- Carries a motor's rotor and drives the inner half of a magnetic coupling, all in oil. 12 a year.
- Positions run forward from the aft bearing's aft face.
- Two angular contact bearings, 30 x 62 x 16 mm, at 0 to 16 and 134 to 150, pushed toward each other by a spring.
- Motor rotor: 36 mm bore, 42 to 92, fitted from aft and bonded.
- Coupling half: 25 mm bore, −59 to −27, fitted from aft. An M6 screw and a washer at −59 hold it.
- Both are driven by 8 x 7 x 25 mm keys, centred at 67 and −42, which stand 3 mm proud of the shaft.
- Torque 40 Nm, peaks of 60 Nm, at 700 rpm.

Both the coupling half and the rotor slide on from aft, so the diameters rise in that order: 25, 30, then 36 mm up to a 46 mm collar that stops the rotor at 92. Forward of the collar the shaft drops to 36 and then 30 mm for the second bearing. Each step is also a shoulder: at −27 for the coupling and at 16 and 134 for the bearings.

I turn it from stainless 316, held on a tailstock because it is 207 mm long. Both keyways face the same way, so one milling set-up cuts them.

The 25 mm end is the weakest place. Less its 4 mm keyway it counts as 21 mm, and 60 Nm gives 16 × 60,000 / (π × 21³) = 33 MPa. The key there presses with 4,800 N on 17 by 3 mm, or 94 MPa, which the steel bears. The aft end is tapped M6 for the retaining screw.

The part in CadQuery (millimetres):

```python
"""Motor shaft. Z runs forward from its aft end; the aft bearing's aft face lies at z = 58.
The stations below run forward from the tip of the propeller's spinner; that face is at CASE_X."""

import cadquery as cq

COUPLING_END = 505
CASE_X = 532
MOTOR_SHAFT_X = 474
ROTOR_X = 574
ROTOR = (128, 36, 50)
FORE_SHIELD_X = 650
LEAD_ROOM = (160, 16)                               # in the fore shield, for the slack of the motor's leads
FORE_BEARING_X = FORE_SHIELD_X + LEAD_ROOM[1]
MOTOR_KEY = (8, 7, 25)
MOTOR_KEYS_X = (490, 599)
KEY_TIGHT = 0.02                                    # a keyway is P9
FIT = 0.04
PITCH = {2.5: 0.45, 3: 0.5, 4: 0.7, 5: 0.8, 6: 1, 8: 1.25, 10: 1.5, 12: 1.75, 16: 2}


def steps(outside, edge=0.5):
    """A turned piece with chamfered edges. Each step is (diameter, the z where it ends, its chamfered ends), from z = 0 up."""
    piece = cq.Workplane("XY")
    start = 0
    for d, z, ends in outside:
        step = cq.Workplane("XY", origin=(0, 0, start)).circle(d / 2).extrude(z - start)
        piece = piece.union(step.faces(ends).edges().chamfer(edge))
        start = z
    return piece


def tapped(thread, reach):
    """A tapped hole, up from z = 0, for a screw that goes reach into it."""
    pitch = PITCH[thread]
    core = thread - pitch
    length = reach + 2 * pitch
    depth = length + 2 * pitch
    return (
        cq.Workplane("XZ")
        .polyline([(0, 0), (thread / 2, 0), (thread / 2, length), (core / 2, length), (core / 2, depth), (0, depth + 0.18 * core)])
        .close()
        .revolve(360, (0, 0), (0, 1))
    )


def keyway(key, radius, z, tight=KEY_TIGHT):
    """The room of a DIN 6885 A key in a shaft; it looks along X."""
    return (
        cq.Workplane("YZ", origin=(radius - key[1] / 2 - 0.5, 0, z))
        .slot2D(key[2], key[0] - tight, 90)
        .extrude(key[1])
    )


def at(station):
    return station - MOTOR_SHAFT_X


shoulder = at(ROTOR_X + ROTOR[2])
result = steps([
    (25 - FIT, at(COUPLING_END), "<Z"),
    (30, at(CASE_X + 16), "<Z"),
    (ROTOR[1] - FIT, shoulder, "<Z"),
    (46, shoulder + 10, "<Z or >Z"),
    (36, at(FORE_BEARING_X), ">Z"),
    (30, at(FORE_BEARING_X + 15), ">Z"),
])
for station, d in zip(MOTOR_KEYS_X, (25, ROTOR[1])):
    result = result.cut(keyway(MOTOR_KEY, d / 2, at(station)))
result = result.cut(tapped(6, 12))
```
